Design the housing for one pole of a busbar adapter that carries 27 mm breakers; the same part serves all four poles. Datum: closed left face x = 0, lower edge z = 0, y toward the bars.

- Bars: front faces y = 12, lower edges z = 19, 59, 99, 139; 12 mm high, up to 10 thick. It hooks up behind the top bar, stays below that bar's upper edge, and swings in.
- Cover: from x = 25.4, with snap hooks that catch at x = 15, z = 37 and 77. Above z = 119.5, and only in front of y = 12, its hood and cap reach in as far as x = 13.5. The neighbour's cover pilots into the left face.
- Rivets: 3 mm, at (y, z) = (-1.3, 126), (24.2, 125.4), (5.2, 4.7).
- Conductor: 13 x 2.66 mm, upright from y = 3.2, ending at any one bar. Three springs there press 100 N on the floor below.
- Foot: slides into a duct, z = 3.1 to 7.8.
- Latch: straddles the lowest back wall, 4 mm travel.
- Spacer, which narrows the top hook for 5 mm bars: clips into the head from above at x = 18.4 to 25.3, y = 22.4 to 26.7, and catches under a ledge at z = 130.8.
- Breaker retainer: rocks on the front rivet, sprung with 39 N.

230/400 V; 80,000 a year.

One part has to hold a conductor that may end at any of four bars, so I give it a contact room at every level and leave the choice to the cover. It is injection moulded in PA6-GF30 V0. Every room opens toward the cover, so one core forms them; slides form the breaker bay and the snap windows.

The outer walls are 1.5 mm and the closed side 2 mm. Three seats, 15 mm high, lie between lugs whose undersides slope up toward the back, so they ride onto the bars as the foot swings in. The top hook is 5.5 mm wide and reaches z = 145.7: 6.7 mm behind the top bar, 5.3 mm below its upper edge.

Sleeves and bosses surround the rivets, to keep steel away from live copper. The notch for the latch ends at z = 8.5, which stops its travel. A lip at the duct's mouth holds the foot.

CAD program (build123d, mm):

```python
"""Body."""

from math import radians, tan
from build123d import *

POLES, PITCH = 4, 27                            # breaker poles of 1.5 modules, DIN 43880
WALL, RIB, SIDE, COVER_T = 1.5, 1.2, 2, 1.6
DRAFT, PLAY, FIT, ROOT = 0.5, 0.25, 0.1, 0.6    # FIT: the play of what locates; ROOT: the radius of moulded inside corners
MID, SPLIT = PITCH / 2, PITCH - COVER_T
BAR_PITCH = 40
BAR_W = 12
BAR_THICK = 10
BAR_PLAY = 0.3
LEVELS = [i * BAR_PITCH for i in range(POLES)]  # the heights of a lug and its contact count from its level
HEAD = LEVELS[-1]
SEAT_Y, SEAT_TOP, LUG_Y, LUG_TOP = 12, 31, 22.3, 16
BAR_Z, LUG_BOTTOM = SEAT_TOP - BAR_W, SEAT_TOP - BAR_PITCH
THICK_Y = SEAT_Y + BAR_THICK + BAR_PLAY
RAMP_Y, RAMP_H, WAIST_Y, WAIST_Z = 17, 2.5, 20.4, (2, 7)
HEAD_Y, HEAD_CHIN, HOOK_W, HOOK_TOP = 28.5, (21.5, 112.6), 5.5, 145.7
FLOOR_Y, UPPER_FLOOR_Y, CREASE_Z, BAY_R, BAY_LAND = 1.5, 0.2, 93, 2.6, 0.8
RIM_Y = -1.5
UPPER_RIM_Y = -0.6
RIM_TOP = 108.5
TOE_Y = -3.4
DUCT_Y = -10
DUCT_Z = 3.2
EAR_TOP = 11.2
TOWER_W, TOWER_Y, TOWER_BACK, TOWER_Z, TOWER_TOP, TOWER_R = 13.5, -7.2, 1.8, 119.3, 151.2, 2.5
TOWER_SLOPE = [(SEAT_Y, 142.2), (6, 145), (1.2, 147.8)]
TOWER_PIP, PIP_W = [(1.2, 149), (-1.8, 150.4), (-2.3, 153.6), (-4, 153.6), (-4, TOWER_TOP)], 1
HOOD_Y = -25
HOOD_Z = 122.3
HOOD_TOP = 131
PIVOT, HEAD_RIVET, FOOT_RIVET = (-1.3, 126), (24.2, 125.4), (5.2, 4.7)
RIVETS = [PIVOT, HEAD_RIVET, FOOT_RIVET]
BORE_D, LUG_HOLE, SIDE_DIMPLE, BAY_DIMPLE = 5.6, (17.5, 91.5), (13, 5.6), (2.4, 12)
SLOT_Y, SLOT_Z, SIDE_GROOVE_Y, HEAD_PANEL = (4.6, 6.6), (-1, 9), (16.5, 19.8), (13.5, 19.5, 131.5, 135)
RIVET_HOLE = 3.6
SLEEVE_D = 5.6
BORE_DEPTH = 1.6
BOSS_R, BOSS_X = BORE_D / 2 + WALL, BORE_DEPTH + RIB
SNAP_X = 15
SNAP_Z = (-4.8, -1.3)
SNAP_NOSE = 2.5
STRIP_T = 2.66
BLADE_W = 8
RUN_W, RUN_Y, LEG_Z, BEND_R, HEEL_R = 13, 3.2, 4.7, 2.2, 6
ANVIL_END, STRIP_PLAY = 10.75, 0.4
EDGE_X = MID + BLADE_W / 2
LEG_TOP = LEG_Z + STRIP_T
GROOVE_Y = RUN_Y - PLAY
RUN_X, DUCT_TOP = EDGE_X - RUN_W, LEG_TOP + STRIP_PLAY
FINGER_T = 3.04
FINGER_PITCH = 4.8
FINGER_Z = 13.8
KNUCKLE = (RUN_Y + STRIP_T + BEND_R, 16.1)
CONTACT_X, CONTACT_Y, LIP_Y, LIP_Z = EDGE_X - RUN_W / 2, 11.5, 19.5, LUG_TOP - WALL
WINDOW_HALF = FINGER_PITCH + FINGER_T / 2 + PLAY
CARRIER_R = 3.2
CARRIER_HALF, ANVIL_TOP = FINGER_PITCH + CARRIER_R + 2 * FIT, KNUCKLE[1] + BEND_R + STRIP_T + STRIP_PLAY
CAP_X, CAP_Z, ROOF_Z = CONTACT_X + CARRIER_HALF, HOOD_TOP - WALL, HEAD + ANVIL_TOP + RIB    # the top contact's walls end in the cover's cap
TOWER_FLOOR = 121.9
CATCH_X = 18.4
LATCH_SILL = 8.5
SOCKET_Y, SOCKET_Z, LEDGE_Y, LEDGE_Z = 26.8, 128.2, 25, 130.8
FOOT_Y = -44.3
TENON_END, TENON_TIP, DUCT_LIP = 0.4, (2.2, 3.3), 1.4
RIDGE = 1.1
LATCH_AT, RETAINER_AT = (12.2, 18.7), (10.1, 140)
LATCH_SPRING = dict(wire=0.45, outer=3.6, active_coils=9, free_length=13.8, fitted_length=10.8)
RETAINER_SPRING = dict(wire=0.9, outer=5.5, active_coils=9, free_length=17.5, fitted_length=14)
LATCH_ROOM, RETAINER_ROOM = (s["outer"] / 2 + PLAY for s in (LATCH_SPRING, RETAINER_SPRING))


def outline(*corners):
    """A polygon; a third number rounds its corner."""
    with BuildSketch() as shape:
        Polygon(*[c[:2] for c in corners], align=None)
        for u, v, radius in (c for c in corners if len(c) == 3):
            fillet(shape.vertices().sort_by_distance((u, v, 0))[0], radius)
    return shape.sketch


def span(u0, u1, v0, v1, *radius):
    return outline((u0, v0, *radius), (u1, v0, *radius), (u1, v1, *radius), (u0, v1, *radius))


def discs(d, *centres):
    with BuildSketch() as shape:
        with Locations(*centres):
            Circle(d / 2)
    return shape.sketch


def drafted(plane, depth, sketches):
    """Prisms that have their full size on the plane and narrow by the draft."""
    way = plane.z_dir * depth
    prisms = [Solid.extrude(plane * face, way) for sketch in sketches for face in sketch.faces()]
    return [p.draft(p.faces() - p.faces().filter_by(plane), Plane(plane.origin, z_dir=way), DRAFT) for p in prisms]


def sideways(x0, x1, *sketches):
    return drafted(Plane.YZ.offset(x0), x1 - x0, sketches)


def back_profile():
    """The back of a pole from its foot to its head: three bar seats between lugs with a lead-in underneath."""
    corners = [(LUG_Y, 0), (LUG_Y, LUG_TOP, 1), (SEAT_Y, LUG_TOP, ROOT)]
    low, high = WAIST_Z
    lug = [(SEAT_Y, LUG_BOTTOM), (RAMP_Y, LUG_BOTTOM), (LUG_Y, LUG_BOTTOM + RAMP_H, 1.5), (LUG_Y, low - 0.7), (WAIST_Y, low),
           (WAIST_Y, high), (LUG_Y, high + 0.7), (LUG_Y, LUG_TOP, 1.5), (SEAT_Y, LUG_TOP, ROOT)]
    for level in LEVELS[1:-1]:
        corners += [(y, z + level, *r) for y, z, *r in lug]
    return corners + [(SEAT_Y, HEAD + LUG_BOTTOM), (RAMP_Y, HEAD + LUG_BOTTOM), (*HEAD_CHIN, 4), (HEAD_Y, HOOD_Z, 3)]


def body_envelope():
    # Pads stiffen the lug where the latch pulls and the duct's floor where the foot bears
    pads = [*sideways(SPLIT, BOSS_X, span(LIP_Y - 1, LUG_Y - PLAY, LIP_Z, LUG_TOP + RIB, ROOT)),
            *sideways(SPLIT, SIDE / 2, outline((DUCT_Y, DUCT_LIP), (TOE_Y, 0), (0, 0), (0, LEG_Z), (DUCT_Y, LEG_Z)))]
    return sideways(SPLIT, 0, outline(
        (TOE_Y, 0), *back_profile(), (HEAD_Y, HOOK_TOP, 0.8), (THICK_Y + 1, HOOK_TOP, 1), (THICK_Y, HEAD + LUG_TOP, 1), (SEAT_Y, HEAD + LUG_TOP, 1),
        *TOWER_SLOPE, *TOWER_PIP, (TOWER_Y, TOWER_TOP, TOWER_R), (TOWER_Y, TOWER_Z), (UPPER_RIM_Y, TOWER_Z), (UPPER_RIM_Y, RIM_TOP + 1),
        (RIM_Y, RIM_TOP), (RIM_Y, EAR_TOP, ROOT), (DUCT_Y, EAR_TOP, 2), (DUCT_Y, DUCT_Z), (TOE_Y, DUCT_Z, ROOT)))[0] + pads


def bay():
    """The trough for the breaker: its floor ramps forward at the top and sweeps into the ledge at the foot."""
    ledge, top, cove = DUCT_TOP + WALL, TOWER_Z - BAY_LAND, FLOOR_Y + 0.05
    front, flare = FOOT_Y, (FLOOR_Y - FOOT_Y) * tan(radians(2 * DRAFT))
    with BuildPart() as trough:
        extrude(outline((COVER_T - flare, front), (SPLIT, front), (SPLIT, RIM_Y + PLAY), (SPLIT - BAY_LAND, RIM_Y + PLAY),
                        (SPLIT - BAY_LAND - 0.1, cove, BAY_R), (COVER_T, cove, BAY_R)), TOWER_TOP, dir=(0, 0, 1))
        extrude(Plane.YZ * outline((front, ledge - flare), (FLOOR_Y, ledge, HEEL_R - PLAY - WALL), (FLOOR_Y, CREASE_Z), (UPPER_FLOOR_Y, RIM_TOP),
                                   (UPPER_FLOOR_Y, top), (front, top + flare)), SPLIT, dir=(1, 0, 0), mode=Mode.INTERSECT)
        extrude(Plane.XZ.offset(-FLOOR_Y) * discs(1.2, BAY_DIMPLE), FLOOR_Y - front)
    return trough.part


def side_slots(play=0):
    return [span(SLOT_Y[0] + play, SLOT_Y[1] - play, z + SLOT_Z[0] + play, z + SLOT_Z[1] - play, ROOT) for z in LEVELS[1:-1]]


def side_recesses():
    """Counterbores, slots, a groove and a shallow panel in the closed side."""
    return [*sideways(0, BORE_DEPTH, discs(BORE_D, *RIVETS, LUG_HOLE)), *sideways(0, 0.3, span(*HEAD_PANEL, ROOT)),
            *sideways(0, SIDE / 2, *side_slots(), discs(5, SIDE_DIMPLE), span(*SIDE_GROOVE_Y, -1, BAR_Z))]


def snap_windows():
    # For the cover's hooks; they lead into cores that hold nothing live
    window = span(SNAP_X - SNAP_NOSE - PLAY, SNAP_X + FIT, SNAP_Z[0] - PLAY, SNAP_Z[1] + PLAY)
    return drafted(Plane.XZ.offset(-LUG_Y), WALL + 1, [Pos(0, z) * window for z in LEVELS[1:-1]])


def body_rooms():
    # Duct, conductor groove, contact rooms, cored lugs and tower, all open to the cover
    back, inner, sill, front = LUG_Y - WALL, SEAT_Y - WALL, LUG_BOTTOM + WALL, TOWER_Y + WALL
    duct, ridge = DUCT_Z - FIT, TOWER_SLOPE[1][1]
    with BuildSketch() as rooms:
        add(outline((DUCT_Y - 1, duct), (TOE_Y + WALL, duct), (TOE_Y + WALL, WALL, ROOT), (inner, WALL), (inner, BAR_PITCH, ROOT),
                    (GROOVE_Y, BAR_PITCH), (GROOVE_Y, DUCT_TOP, HEEL_R - PLAY), (DUCT_Y - 1, DUCT_TOP)))
        with Locations([(0, z) for z in LEVELS]):
            add(span(RUN_Y + STRIP_T, back, WALL, LIP_Z))
        with Locations([(0, z) for z in LEVELS[1:-1]]):
            add(span(GROOVE_Y, inner, WALL, BAR_PITCH, ROOT))
            add(span(WAIST_Y - WALL, back, 0, WAIST_Z[1] + WALL), mode=Mode.SUBTRACT)
            add(outline((SEAT_Y, sill, ROOT), (RAMP_Y, sill), (back, sill + 2, ROOT), (back, 0, ROOT), (SEAT_Y, 0, ROOT)))
        add(span(GROOVE_Y, inner, HEAD + WALL, HEAD + ANVIL_TOP))
        add(outline((GROOVE_Y, ROOF_Z), (KNUCKLE[0], ROOF_Z, ROOT), (GROOVE_Y, ridge + PLAY, ROOT)))
        add(outline((SEAT_Y, HEAD + sill, ROOT), (RAMP_Y, HEAD + sill), (HEAD_CHIN[0] - 1, HEAD_CHIN[1] + WALL),
                    (HEAD_Y - 3.5, HEAD, ROOT), (SEAT_Y, HEAD, ROOT)))
        add(span(LUG_Y, SOCKET_Y, SOCKET_Z, HEAD + LIP_Z))
        add(outline((front, TOWER_FLOOR), (TOWER_BACK, TOWER_FLOOR), (TOWER_BACK, ridge), (front + 2.5, TOWER_TOP - WALL),
                    (front, TOWER_TOP - WALL, TOWER_R - WALL)))
        # What stays: the rivet's sleeve, the ledges for spacer and foot, the ridges of the spring seats
        y, z = FOOT_RIVET
        add([discs(SLEEVE_D, FOOT_RIVET), span(y - SLEEVE_D / 2, y + SLEEVE_D / 2, 0, z), span(LEDGE_Y, HEAD_Y, LEDGE_Z, LEDGE_Z + RIB),
             span(TENON_END + PLAY, y, TENON_TIP[1] + FIT, LEG_Z)], mode=Mode.SUBTRACT)
        with Locations([(CONTACT_Y + s * (CARRIER_R + PLAY + RIDGE / 2), z + WALL) for z in LEVELS for s in (-1, 1) if z or s > 0]):
            Rectangle(RIDGE, 2, mode=Mode.SUBTRACT)
        with Locations([(TOWER_BACK, RETAINER_AT[1] + s * (RETAINER_ROOM + RIDGE / 2)) for s in (-1, 1)]):
            Rectangle(2, RIDGE, mode=Mode.SUBTRACT)
    return rooms.sketch


(spring_x, spring_z), sky, groove = RETAINER_AT, TOWER_TOP + 5, KNUCKLE[0] + 1
(latch_x, latch_y), notch = LATCH_AT, HEAD + LUG_TOP
with BuildPart() as cored:      # the rooms, less the bosses and the ribs that carrier and springs lie on
    add(sideways(SPLIT, SIDE, body_rooms()))
    add(sideways(0, BOSS_X, discs(2 * BOSS_R, FOOT_RIVET, HEAD_RIVET), span(TOWER_Y, TOWER_BACK, TOWER_Z, PIVOT[1] + BOSS_R),
                 span(CONTACT_Y, LUG_Y, LUG_HOLE[1] - BOSS_R, LUG_HOLE[1] + BOSS_R)), mode=Mode.SUBTRACT)
    add(sideways(0, CONTACT_X - CARRIER_HALF, *[span(CONTACT_Y - RIB / 2, CONTACT_Y + RIB / 2, z + 1, z + LUG_TOP) for z in LEVELS]), mode=Mode.SUBTRACT)
    add(sideways(0, latch_x - LATCH_ROOM, span(latch_y - RIB / 2, latch_y + RIB / 2, 1, LATCH_SILL - 1)), mode=Mode.SUBTRACT)
    add(sideways(0, spring_x - RETAINER_ROOM, span(TOWER_Y, TOWER_BACK, spring_z - RIB / 2, spring_z + RIB / 2)), mode=Mode.SUBTRACT)
# Cuts from the open side, each with the x where it ends: room for hood and cap; what leaves the top hook and the pip
steps = [(TOWER_W, outline((HOOD_Y, TOWER_Z), (TOWER_BACK, TOWER_Z), (TOWER_BACK, ROOF_Z), (RAMP_Y, ROOF_Z), (RAMP_Y, sky), (HOOD_Y, sky))),
         (HOOK_W, span(LIP_Y, HEAD_Y + 1, notch, sky)), (PIP_W, span(TOWER_Y, 0, TOWER_TOP, sky))]
# For the conductor, its bent end, the fingers and the cover's cap
steps += [(RUN_X - PLAY, span(GROOVE_Y, RUN_Y + STRIP_T + STRIP_PLAY, SEAT_TOP, CAP_Z)),
          *[(RUN_X - PLAY, span(groove, ANVIL_END + STRIP_PLAY, z + LUG_TOP + 1, z + ANVIL_TOP)) for z in LEVELS],
          *[(CONTACT_X - WINDOW_HALF, span(groove, LIP_Y, z + FINGER_Z, z + BAR_Z + PLAY)) for z in LEVELS],
          (CAP_X, outline((0, CAP_Z), (groove, CAP_Z), (groove, notch), (RAMP_Y, notch), (RAMP_Y, sky), (0, sky)))]
# For latch, spacer, the retainer's arm and its spring; the core of the top hook
steps += [(CATCH_X - PLAY, span(RAMP_Y, LUG_Y + 1, LATCH_SILL, BAR_Z)), (CATCH_X - FIT, span(LUG_Y, SOCKET_Y, SOCKET_Z, sky)),
          (BOSS_X, span(TOWER_Y - 1, PIVOT[0], TOWER_FLOOR, PIVOT[1] + BOSS_R + 0.5)),
          (spring_x - RETAINER_ROOM, span(TOWER_Y - 1, PIVOT[0], spring_z - RETAINER_ROOM, spring_z + RETAINER_ROOM + 1.8)),
          (SIDE, span(THICK_Y + 1 + RIB, HEAD_Y - RIB, notch, HOOK_TOP - WALL))]
with BuildPart() as body:
    add(body_envelope())
    add([bay(), cored.part, *side_recesses(), *snap_windows()], mode=Mode.SUBTRACT)
    for x, sketch in steps:
        add(sideways(SPLIT, x, sketch), mode=Mode.SUBTRACT)
    add(sideways(SPLIT, 0, discs(RIVET_HOLE, *RIVETS)), mode=Mode.SUBTRACT)

result = body.part
```
